A glove's thumb carries a line of air fittings along its back. This part lies between a fitting and the cloth.

- Datum: the outer face of the cloth, which is about 20 mm wide here.
- The fitting is round, 10 mm in diameter, with its axis 8 mm above the datum.
- Folded air chambers, 16 mm in diameter on the same axis, begin at one or both of the fitting's ends. In the tighter of the two places they are 10 mm apart, and they move in use.
- Each chamber joins the fitting by a short neck with a ring of 1 mm steel wire round it, 11 mm in outer diameter on the same axis. The ring's middle is 1 mm from the folds.
- The fitting is stitched down through this part into the cloth.
- Worst load: 60 kPa on 149 mm² of chamber, or 9 N along the axis.
- The thumb lies just under the cloth, so nothing hard or sharp may press on it.
- 800 a year are needed.

The height is settled first: an axis at 8 mm less the fitting's 5 mm radius leaves 3 mm. Neoprene of that thickness fills it, takes a needle and spreads the fitting's pressure over the thumb. The steel rings reach 0.5 mm lower than the fitting and sink into the foam, which leaves 2.5 mm of it under them.

Between chambers 10 mm apart, a length of 9 mm leaves 0.5 mm free at each end, so the moving folds do not rub on it. The width is 18 mm on 20 mm of cloth, which leaves 1 mm of cloth showing on each side. The corners have a 3 mm radius, so there is no point to lift or dig in.

The pad's area is about 154 mm². The 9 N push shears it at 9 / 154 = 0.06 N/mm², which soft foam and its stitches can carry.

The outline is small, plain and repeated, so a steel-rule die cuts it from sheet in one stroke.

CAD program (OpenSCAD, mm):

```openscad
// Short pad. Its top, under the fitting, is at z = 0, and the cloth's outer face at z = -3. y runs along the thumb.

$fn = 96;

PAD_T = 3;
PAD_W = 18;
PAD_L = 9;
PAD_R = 3;

module rounded_pattern(width, length, radius) {
    offset(r = radius)
        square([width - 2 * radius, length - 2 * radius], center = true);
}

translate([0, 0, -PAD_T])
    linear_extrude(height = PAD_T)
        rounded_pattern(PAD_W, PAD_L, PAD_R);
```
